Propane boiling in this part cools an open bath. It must take up 450 W with at least 0.12 m² of surface in the liquid, and stand a 25 bar test.

The stainless tank is 150 mm square inside. Datum: the middle of its floor, x right, y rear.

- Liquid stands 189 mm deep. Leave 120 mm free in the middle.
- Keep the lowest 40 mm clear for drain and pump outlet. A 3 mm probe enters from the rear at x = 4, z = 46.4.
- The rear wall has 8.2 mm holes for feed (x = 68.5, z = 46.4) and return (x = −68.5, z = 172.4). Both ends reach y = 137.
- Feed takes a 6.3 mm spigot, 8 mm deep; return enters an 8.1 mm socket.
- A strap of 1.2 mm sheet on the front wall carries the part at z = 42.4.

The bath is water-glycol, −20 to 20 °C. Quantity: 1,500 yearly.

With the middle kept free, the cooling surface has to lie along the tank's walls. One length of annealed 304 tube is bent into a square coil, so no refrigerant joint lies in the liquid. It is the same steel as the tank, to which its ends are welded.

The tube is 8 mm outside with 0.8 mm of wall; its 6.4 mm bore takes the feed spigot. Bends have a radius of 20 mm and thin their outer wall to about 0.67 mm. At 25 bar the hoop stress there is 2.5 × 3.2 / 0.67 = 12 MPa, which is low.

Ten turns put 5.0 m in the bath: 5.0 × 0.0251 = 0.126 m². At a pitch of 14 mm, liquid passes through gaps of 6 mm, and the coil ends at 176 mm, below the surface.

At least 126 mm stays free inside. The coil climbs along the rear wall, where its lowest run passes just under 2 mm above the probe.

The model, in CadQuery:

```python
"""Evaporator.

The solid's origin is the middle of its feed end, at (68.5, 137, 46.4) from the tank's datum; the axes point the same way.
The constants count from the cabinet's origin, from which that datum lies at (0, 5, 290.6).
"""

import cadquery as cq

T = 1.2  # the strap's sheet, between the coil and the front wall
TANK_Y = 5
TANK_W = 150
COIL_X, COIL_R, COIL_TURNS, COIL_PITCH, COIL_TOP = 68.5, 20, 10, 14, 463
TUBE_D, TUBE_WALL = 8, 0.8  # evaporator
COIL_Y = TANK_W / 2 - T - TUBE_D / 2
COIL_FOOT = COIL_TOP - (COIL_TURNS - 1) * COIL_PITCH
TAIL_Y = 142  # the coil's ends


def route(start, *moves):
    """The corners of a line: each move names the coordinates that change."""
    points = [dict(zip("xyz", start))]
    for move in moves:
        points.append({**points[-1], **move})
    return [(p["x"], p["y"], p["z"]) for p in points]


EVAPORATOR = route((COIL_X, TAIL_Y, COIL_FOOT), *[move for turn in range(1, COIL_TURNS + 1) for move in (
    dict(y=TANK_Y - COIL_Y), dict(x=-COIL_X), dict(y=TANK_Y + COIL_Y - 4), dict(x=COIL_X, z=COIL_FOOT + turn * COIL_PITCH))][:-2], dict(y=TAIL_Y))

points = EVAPORATOR
radius = COIL_R
d = TUBE_D
bore = TUBE_D - 2 * TUBE_WALL

local = [cq.Vector(p) - cq.Vector(points[0]) for p in points]
path = cq.Wire.makePolygon(local).fillet(radius)

result = cq.Workplane("XZ").circle(d / 2).circle(bore / 2).sweep(path)
```
